Design the plate that closes the back of a small tracked carrier. It shuts two joined boxes at once. The lower one is the chassis tub, 340 wide, from 0 to 235 mm up, with 6.5 mm outer corner radii at the bottom. The upper one is the console's foot, 490 wide, from 195 to 330 up, with 9.8 mm radii at the top. The tub's top 40, with flanges out to 394 wide, stands inside the foot. Heights are from the tub's underside.

Four things must be reached from behind:
- a battery isolator and a charge socket, each with a 44 mm round body and two M4 screws 60 apart;
- a charge fuse in a 22 mm panel holder, wired to the isolator's battery side;
- a pull handle, also 22 mm, that frees both brakes. Its wires run straight to levers ahead of it, 180 up, one on each side of the middle, and it is pulled with about 60 N.

Spray and mud reach this face. We build 40 machines a year.

One T-shaped plate covers both boxes, so no seam is left between them. It is laser-cut from 4.76 mm S235 and powder coated. The outline follows the boxes: 340 wide up to 195, then 490 wide up to 330, with their corner radii, so a weld can run round the edge.

The thickness also serves the screws. M4 threads tapped straight into the plate get almost seven turns, so these screws need no nuts inside a closed box.

The brake handle's hole is on the centreline at 180, level with the levers, so both wires pull alike. Isolator and charge socket sit 115 to either side, at 150 up, in 45 mm holes; their flanges stay inside the tub's walls. The fuse goes 65 below the isolator, which keeps its unfused wire short. Both 22 mm controls get 22.5 mm holes.

The model, in build123d:

```python
"""Rear wall. Closes the tub and the console's foot

Drawn lying flat: y is the height above the tub's underside, z runs forward from the outer face.
The heights among the constants are from the ground, 150 below the tub.
"""

from build123d import *

T_TUB = 3.04
T_BEAM = 4.76
SPROCKET_Z = 228
TUB_W, TUB_LOW, TUB_R = 340, 150, 3.5
FOOT_W, FOOT_LOW, FOOT_TOP, FOOT_R = 490, 345, 480, 5
LEVER_L = 102
PANEL_HOLE = 22.3
ISOLATOR_AT, CHARGE_AT, FLUSH_D, FLUSH_SCREWS = (-115, 300), (115, 300), 44, 60  # on the rear wall
CHARGE_FUSE_AT = (-115, 235)
RELEASE_AT = (0, SPROCKET_Z + LEVER_L)

x, w, step, top = TUB_W / 2, FOOT_W / 2, FOOT_LOW - TUB_LOW, FOOT_TOP - TUB_LOW
with BuildPart() as wall:
    with BuildSketch() as flat:
        Polygon((-x, 0), (x, 0), (x, step), (w, step), (w, top), (-w, top), (-w, step), (-x, step), align=None)
        fillet(flat.vertices().group_by(Axis.Y)[-1], FOOT_R + T_BEAM)
        fillet(flat.vertices().group_by(Axis.Y)[0], TUB_R + T_TUB)
        with Locations(*[(a, z - TUB_LOW) for a, z in (ISOLATOR_AT, CHARGE_AT)]):
            Circle(FLUSH_D / 2 + 0.5, mode=Mode.SUBTRACT)
            with GridLocations(FLUSH_SCREWS, 0, 2, 1):
                Circle(2, mode=Mode.SUBTRACT)  # M4
        with Locations(*[(a, z - TUB_LOW) for a, z in (CHARGE_FUSE_AT, RELEASE_AT)]):
            Circle(PANEL_HOLE / 2 + 0.1, mode=Mode.SUBTRACT)
    extrude(amount=T_BEAM)

result = wall.part
```
